A powder bin has an upright viewing slot, 26 × 170 mm with 3 mm corner radii, in its steel front plate. A plastic window sits in a cover in front of it, and a rib on the window's back runs round the slot: 1.2 mm wide, 32.4 × 176.4 mm outside, centred on the slot. The rib's end stops 2 mm short of the bin plate. Design the seal that closes this gap, so that fine nylon powder stays in the bin.

It has to go in from the front, through the cover's opening of 35 × 179 mm with 6 mm corners. The window is only bonded on, so the seal may push it with no more than a few newtons. The place is near room temperature. Yearly need: 1,500.

The gap is 2 mm, so I take soft foam 3 mm thick: the rib squeezes it by a third, which also takes up tolerances in the sheet-metal cover. The rib's face is about 410 × 1.2 = 490 mm². At 2 to 3 kPa for such foam that makes some 1 to 1.5 N, little enough for the window's bond.

The ring is 34 × 178 mm outside, which passes the cover's opening with 0.5 mm on each side. Its inside matches the slot at 26 × 170 mm, so no ledge of bare plate collects powder in view. That leaves a band 4 mm wide. The rib lands within it, 2 mm from the inner edge and 0.8 mm from the outer.

It is a flat shape, die-cut from sheet, and is bonded to the bin plate before the window goes on.

The part in build123d (millimetres):

```python
"""Window gasket."""

from build123d import *

PANE_W = 26
PANE_H = 170
GASKET_T = 3
X, Y, Z = Vector(1, 0, 0), Vector(0, 1, 0), Vector(0, 0, 1)
CUT = Mode.SUBTRACT
ALL = (-1200, 1200)  # right through


def about(middle, width):
    return middle - width / 2, middle + width / 2


def outline(points):
    """A polygon; a third number rounds that corner."""
    with BuildSketch(mode=Mode.PRIVATE) as sketch:
        Polygon(*[p[:2] for p in points], align=None)
        for u, v, radius in (p for p in points if len(p) == 3):
            fillet(sketch.vertices().sort_by_distance((u, v, 0))[0], radius)
    return sketch.sketch


def oblong(across, up, radius=0):
    points = [(across[0], up[0]), (across[1], up[0]), (across[1], up[1]), (across[0], up[1])]
    return outline([(*p, radius) for p in points] if radius else points)


def prism(axis, sketch, span, mode=Mode.ADD):
    """Extrudes a sketch over a span of x (drawn in y, z), of y (in x, z) or of z (in x, y)."""
    plane, way = {"x": (Plane.YZ, X), "y": (Plane.XZ, Y), "z": (Plane.XY, Z)}[axis]
    extrude(Pos(way * min(span)) * (plane * sketch), max(span) - min(span), dir=way, mode=mode)


with BuildPart() as gasket:  # free thickness: the window's rib presses into it, and keeps the powder in the bin
    prism("y", oblong(about(0, PANE_W + 8), about(0, PANE_H + 8), 6), (-GASKET_T, 0))
    prism("y", oblong(about(0, PANE_W), about(0, PANE_H), 3), ALL, CUT)

result = gasket.part
```
